The electronics of our serving robot sit on a plate that slides in from the back, and this part carries one side of it. The plate is an upside-down pan, 332.3 mm wide, with side lips 22 mm deep and 1.2 mm thick. It runs between two pairs of steel posts, 19 mm square tube, whose inner faces are 339.7 mm apart. The posts of a pair stand 202 mm apart, centre to centre. The lips' lower edges must rest 158 mm above the floor. Loaded, the plate weighs about 2 kg. Two screws at the rear posts stop it sliding, so this part only has to carry it, keep it from lifting and let it slide without jamming in a welded frame that is never quite true. It is dry in there. We need 400 a year, two per robot.

A plate that slides, rests and can't lift wants a channel on its side. This one is 1.21 mm DC01, laser cut and folded twice. It is welded to the inner faces of both posts and coated with the frame. At 220 mm long it spans the pair almost from outside to outside.

The gap between the flanges is 24 mm for a 22 mm lip, so the plate has 2 mm of play in height. The web takes 1.2 mm of the 3.7 mm beside the plate and leaves 2.5 mm of play a side for the frame's welding errors.

The flanges reach 14 mm from the post. If the plate is pushed right over to the other side, its lip stands 6.2 to 7.4 mm from this post, still well on the flange. At about 10 N a side, the thin sheet is ample.

The model, in CadQuery:

```python
"""Plate guide. x = 0 is the posts' inner faces, y = 0 is midway between the posts, and the plate's lips rest at z = 0, which is 158 mm above the floor."""

import cadquery as cq

SKIN_T = 1.21
BEND_R = 1.2
SHELF_LIP = 22
GUIDE_W = 14
GUIDE_H = SHELF_LIP + 2
GUIDE_L = 220

# A channel on the inside of two posts, in which the electronics plate slides and rests
t = SKIN_T
channel = (
    cq.Workplane("XY", origin=(t, 0, 0))
    .box(GUIDE_W - t, GUIDE_L, GUIDE_H, centered=(False, True, False))
    .edges("|Y and <X")
    .fillet(BEND_R)
)
guide = (
    cq.Workplane("XY", origin=(0, 0, -t))
    .box(GUIDE_W, GUIDE_L, GUIDE_H + 2 * t, centered=(False, True, False))
    .edges("|Y and <X")
    .fillet(BEND_R + t)
    .cut(channel)
)

result = guide
```
